The tyre of a flanged rail wheel runs on a steel rail head 50 mm wide, carries 4.56 kN and also guides the vehicle. Its aluminium rim, measured from the back face, has a metal flange 136 mm in diameter from 0 to 5 mm, then a seat of 114 mm diameter up to 58 mm, with four grooves 4 mm wide and 1.5 mm deep that start at 14, 25, 36 and 47 mm. The rail's inner edge lies at 11 mm when the vehicle is centred, and the wheel's axis runs 65 mm above the rail. When idle, the wheel rises 18 mm and must then clear the rail by 10 mm. Indoor use at up to 1.3 m/s; 400 a year.

A bare metal wheel would be loud and wear the rail, so tread and guiding flange are both polyurethane (listed as TPU), cast directly onto the blasted and primed rim. Casting fills the four grooves, which back up the bond against side forces.

The axis height fixes the tread at 130 mm diameter, so the layer is 8 mm thick. Contact runs from the rail's edge at 11 mm to the tread's edge chamfer at 56.5 mm. The load is then 4560 / (130 × 45.5) = 0.77 N/mm² of diameter times width. That is near the limit for this material, so the tread takes all of the rim's width beside the flange.

The flange is 144 mm in diameter and reaches 7 mm below the rail's top. Raised by 18 mm, it clears the rail by 11 mm. It is only 4 mm thick over the metal flange, which keeps it from folding sideways. Its front face slopes from 7 to 9 mm, leaving 2 mm to the rail and leading the wheel back gently. The outer edge has a 1.5 mm chamfer.

The model, in CadQuery:

```python
"""Aisle tyre. The back face, from which the rim is measured, lies at z = 8; the tread runs from there toward +z."""

import cadquery as cq

TREAD_D, WHEEL_FLANGE_D, WHEEL_FLANGE_W = 130, 144, 9
HUB_D = 114
AISLE_W = 58
HUB_BOSS_L = 8
RIM_FLANGE = (136, 5)
RIM_GROOVE = (4, 1.5)
RIM_GROOVE_PITCH = 11


def half_section(profile):
    """The section of a turned piece, from (diameter, z) points."""
    return cq.Workplane("XZ").polyline([(d / 2, z) for d, z in profile]).close()


AISLE_WHEEL = (AISLE_W, True)


def rim_grooves(width):
    return range(HUB_BOSS_L + width - RIM_GROOVE_PITCH, HUB_BOSS_L + RIM_FLANGE[1], -RIM_GROOVE_PITCH)[::-1]


def rim_profile(width, flanged):
    """The tyre's seat: grooves key it, and a metal flange backs the flange that guides."""
    back, (d, t), (wide, deep) = HUB_BOSS_L, RIM_FLANGE, RIM_GROOVE
    grooves = [p for z in rim_grooves(width) for p in ((HUB_D, z), (HUB_D - 2 * deep, z), (HUB_D - 2 * deep, z + wide), (HUB_D, z + wide))]
    return [*([(d, back), (d, back + t), (HUB_D, back + t)] if flanged else [(HUB_D, back)]), *grooves, (HUB_D, back + width)]


def tyre_profile(width, flanged):
    back, end, edge = HUB_BOSS_L, HUB_BOSS_L + width, 1.5
    flange = [(WHEEL_FLANGE_D - 2, back), (WHEEL_FLANGE_D, back + 1), (WHEEL_FLANGE_D, back + WHEEL_FLANGE_W - 2), (TREAD_D, back + WHEEL_FLANGE_W)]
    return [*(flange if flanged else [(TREAD_D - 2 * edge, back), (TREAD_D, back + edge)]), (TREAD_D, end - edge), (TREAD_D - 2 * edge, end), *rim_profile(width, flanged)[::-1]]


profile = tyre_profile(*AISLE_WHEEL)

result = half_section(profile).revolve(360, (0, 0, 0), (0, 1, 0))
```
